The motor of a sweeper's side brush stands upright in a square steel tube, shaft down. This piece closes the tube's lower end and holds the motor. Positions are from the motor's axis.
- Tube: 80 mm square outside, 6 mm wall, outer corners of 12 mm radius, open at the top. The two cheeks of the brush's arm lie flat on opposite sides of it, from 1 mm above its lower end.
- Motor: 62 mm across, pilot 32, four M5 threads on a 52 circle at 45°. Screws M5x12 come from below, and the threads need about 6 mm of them.
- Torque 6.5 N·m, peak 13 when the brush jams.
- A spray nozzle with an M6 thread, 6 mm long, goes in at (28, -28). Its 6 mm hose runs up inside the tube.
- The brush's hub turns 8 mm below the tube's end.
- The left and right brushes need the nozzle in mirrored corners.
- Water and grit; 600 a year.

One thickness serves three needs. At 6 mm the plate gives the nozzle its whole thread, leaves 6 mm of an M5x12 screw for the motor, and stays 2 mm clear of the hub below.

It is laser cut from S235 to the tube's own outline, 80 mm square with 12 mm corners, and welded to its end. That outline leaves no ledge for a fillet, and a bead that stands out would foul the arm's cheeks. So its upper edge has a bevel of 3 mm all round, which takes the weld and leaves half of the tube's 6 mm wall to stand on. The bead is then ground flush. The centre hole is 32.3 mm, so the motor's pilot drops in and sets the shaft's place. The four screw holes are 5.5 mm. At the peak torque each screw holds 13 / (4 × 0.026) = 125 N, which friction under the heads takes easily.

The nozzle's hole is tapped in the free corner, where the hose passes the round motor with 5.6 mm to spare.

The centre hole and the screw holes repeat every quarter turn. So the same piece, turned by 90°, puts the nozzle in the mirrored corner, and no second version is needed.

Without drains the floor would make a cup of the tube: motor, screws and nozzle stop their holes, and water and grit would stay round the motor's foot. So there is a 6 mm drain hole in each of the three other corners, at (28, 28), (-28, 28) and (-28, -28). Water in the nozzle's corner reaches them through the 3 mm between motor and tube. Turned by 90°, the piece still has a drain in every corner but the nozzle's.

CAD program (CadQuery, mm):

```python
"""Brush box floor."""

import cadquery as cq

BRUSH_MOTOR_PCD = 52
BOX = 80
BOX_WALL = 6
BOX_FLOOR = 6
NOZZLE_AT = (28, -28)
DRAINS, DRAIN_D = [(28, 28), (-28, 28), (-28, -28)], 6  # in the corners that the nozzle leaves free
BEVEL = 3  # for the weld to the tube, which is ground flush

floor = (
    cq.Workplane("XY")
    .box(BOX, BOX, BOX_FLOOR, centered=(True, True, False))
    .edges("|Z")
    .fillet(2 * BOX_WALL)
    .faces(">Z")
    .edges()
    .chamfer(BEVEL)
)

floor = (
    floor.faces(">Z")
    .workplane(origin=(0, 0, 0))
    .hole(32.3)
    .polarArray(BRUSH_MOTOR_PCD / 2, 45, 360, 4)
    .hole(5.5)
    .pushPoints([NOZZLE_AT])
    .hole(6)  # the only one that is tapped, M6
    .pushPoints(DRAINS)
    .hole(DRAIN_D)
)

result = floor
```
